On our hand-cranked pencil hardness tester, the table is fed by a steel Tr14x2 screw, but must slide home by hand. We need the nut that engages this screw from above and lifts off it by 3.5 mm.

Heights are from the screw's axis. The nut slides in a vertical 14 mm bore that starts 8 mm up and ends in a roof at 19 mm. A spring, 5.3 mm inside and 6.7 mm outside, stands on the nut at 15.5 mm and presses it down with 8.8 N. Inside the spring a 4.96 mm pull stem comes down to 9 mm; it has a groove 12 mm up. An M3 guide screw enters from the operator's side at that height, locks in the groove, and runs with its head in a slot of the housing. The stem's knob lands on the housing's sleeve and stops the nut with its top at 15.5 mm, so the spring doesn't force the threads together.

The pencil's drag puts 9.8 N along the screw. Duty is 50 strokes of 70 mm a day for ten years, with oil; the nut may wear, the screw should not. Yearly need: 300.

The nut should wear before the steel screw does, so it is brass C360. It is turned as a plunger, then bored and threaded across its foot.

The plunger is 13.96 mm across, for 0.04 mm of play in its bore, and 11.5 mm high. Its top stands 15.5 mm above the screw's axis, which leaves exactly the 3.5 mm of lift under the roof. The foot ends 4 mm above the axis, so the thread embraces about 96° of the screw and comes straight off. Lifted, it clears the screw by 1.7 mm.

About 70 mm² of flank carries the drag: 9.8/70 = 0.14 MPa, which is gentle for oiled brass. The 15° flanks push the nut up with 9.8 x tan 15° = 2.6 N, well under the spring's 8.8 N. The thread has 0.16 mm of backlash.

The stem's socket is 5 mm across and 7 mm deep, and leaves 1.25 mm above the thread's roots. An M3 hole from the side meets it at the stem's groove.

The model, in CadQuery:

```python
"""Half nut."""

from math import radians, tan
import cadquery as cq

RUN = 0.04  # play of running fits, off the shaft
LEAD_Z = 51
LEAD_D, LEAD_PITCH, LEAD_FLANK, LEAD_CREST_GAP = 14, 2, 15, 0.25  # ISO 2904 Tr14x2
NUT_CREST_D = LEAD_D - LEAD_PITCH
NUT_ROOT_D = LEAD_D + 2 * LEAD_CREST_GAP
LEAD_BACKLASH = 0.16
HALF_NUT_D = 14
HALF_NUT_Z = 55
HALF_NUT_TOP = 66.5
GUIDE_Z = 63
STEM_D = 5
STEM_Z = 60
STEM_SOCKET = HALF_NUT_TOP - STEM_Z + 0.5


def thread_turn(narrow_d, wide_d, width):
    """One right-hand turn of the Tr14x2 groove about z, so wide at the pitch diameter."""
    flanks = [(d / 2, (width + way * abs(d - LEAD_D + LEAD_PITCH / 2) * tan(radians(LEAD_FLANK))) / 2) for d, way in ((narrow_d, -1), (wide_d, 1))]
    helix = cq.Wire.makeHelix(LEAD_PITCH, LEAD_PITCH, LEAD_D / 2)
    return (
        cq.Workplane("XZ")
        .polyline([(r, -half) for r, half in flanks] + flanks[::-1])
        .close()
        .sweep(helix, isFrenet=True)
    )


def nut_plunger():
    """Origin on the lead screw's axis, which runs along x."""
    return (
        cq.Workplane("XY", origin=(0, 0, HALF_NUT_Z - LEAD_Z))
        .circle((HALF_NUT_D - RUN) / 2)
        .extrude(HALF_NUT_TOP - HALF_NUT_Z)
        .faces(">Z")
        .chamfer(0.4)
        .faces(">Z")
        .workplane()
        .hole(STEM_D, STEM_SOCKET)
    )


plunger, groove = nut_plunger(), thread_turn(NUT_ROOT_D, NUT_CREST_D - 0.4, LEAD_PITCH / 2 + LEAD_BACKLASH)
screw_hole = cq.Workplane("XZ", origin=(0, 0, GUIDE_Z - LEAD_Z)).circle(3 / 2).extrude(HALF_NUT_D / 2)  # M3
lead_bore = cq.Workplane("YZ").circle(NUT_CREST_D / 2).extrude(HALF_NUT_D / 2 + 1, both=True)
nut = plunger.cut(screw_hole).cut(lead_bore)
for k in range(-4, 4):
    place = cq.Plane(origin=(k * LEAD_PITCH, 0, 0), xDir=(0, 0, -1), normal=(1, 0, 0)).location
    nut = nut.cut(cq.Workplane(obj=groove.val().moved(place)))  # ISO 2904 Tr14x2

result = nut
```
